- End stop for a turning instrument head that has no brake: it catches the head if the drive overruns.
- Sits in one end of a curved track: 12 mm wide, 15.5 mm deep, 33.2 mm mean radius, with a round end. Its outer side is open: there a skirt that turns with the head closes it at 38.2 mm radius, which leaves 11 mm of width. The other end needs one too, facing the other way.
- A metal lug runs in the track, down to 1 mm above its floor. Its flank is a hollow of 5 mm radius.
- At the end of the normal range the hollow's centre stands 24 degrees short of the centre of the track's round end. The lug must not touch yet.
- Energy: 3.8 J at full speed.
- Grease and damp are possible. Four a year.

The head's 3.8 J must go into a piece that fits in a 12 mm groove, so I fill the track's end with solid rubber. Nitrile stands grease, and 90 Shore A is stiff enough for so small a block.

The nose has a radius of 4.5 mm about the point where the lug's hollow stands at the end of its range. That leaves 0.5 mm, or about one degree, before they touch, and then the two shapes nest.

From nose to track end the buffer is about 24 mm long. I expect full speed to squeeze it by 7 mm with a peak of 1.3 kN, which has to be tested. Rubber keeps its volume, so it needs room to swell: at 9 mm wide and 12 mm high it grows to about 10.7 and 14.2 mm, and the track has 11 and 15.5 mm. But the room is uneven: 1.5 mm on the inner side and only 0.5 mm to the turning skirt, while each side swells by about 0.85 mm. So at the peak the rubber rubs on the skirt and is pushed inward. The test must also show that it neither sticks nor wears there.

It is cut from 12 mm sheet and glued to the track's round end only: glued to the floor it could not slide, and the squeeze would tear it loose. The outline is flat on both faces, so turned over it fits the other end.

The model, in CadQuery:

```python
"""Pan buffer. Nitrile rubber of 90 Shore A."""

import math

import cadquery as cq

PAN_RANGE = 90
SKIRT_BORE = 76.4
LUG_HALF = 22
LUG_CUTTER = 10
PAN_STOP_R, PAN_TRACK, BUFFER, BUFFER_SPAN = (SKIRT_BORE - LUG_CUTTER) / 2, (12, 15.5), (9, 12), 24  # width and depth of the lug's track, width and height of a buffer, its degrees


def arc_slot(r, middle, half, width):
    """The outline of a slot round the z axis, from half degrees before the middle to half after it."""

    def at(radius, degrees, along=0):
        a = math.radians(degrees)
        return (radius * math.cos(a) - along * math.sin(a), radius * math.sin(a) + along * math.cos(a))

    start, end = middle - half, middle + half
    inner, outer = r - width / 2, r + width / 2
    return (
        cq.Workplane("XY")
        .moveTo(*at(outer, start))
        .threePointArc(at(outer, middle), at(outer, end))
        .threePointArc(at(r, end, width / 2), at(inner, end))
        .threePointArc(at(inner, middle), at(inner, start))
        .threePointArc(at(r, start, -width / 2), at(outer, start))
        .close()
    )


LUG_AT = 90
BUFFER_NEAR = PAN_RANGE + LUG_HALF  # degrees from the middle of the track to that of a buffer's round nose
PAN_SLOT = (PAN_STOP_R, LUG_AT, BUFFER_NEAR + BUFFER_SPAN, PAN_TRACK[0])

strip_of_rubber = arc_slot(PAN_STOP_R, LUG_AT + BUFFER_NEAR + BUFFER_SPAN, BUFFER_SPAN, BUFFER[0])
track = arc_slot(*PAN_SLOT)
buffer = strip_of_rubber.extrude(BUFFER[1]).intersect(track.extrude(BUFFER[1]))

result = buffer
```
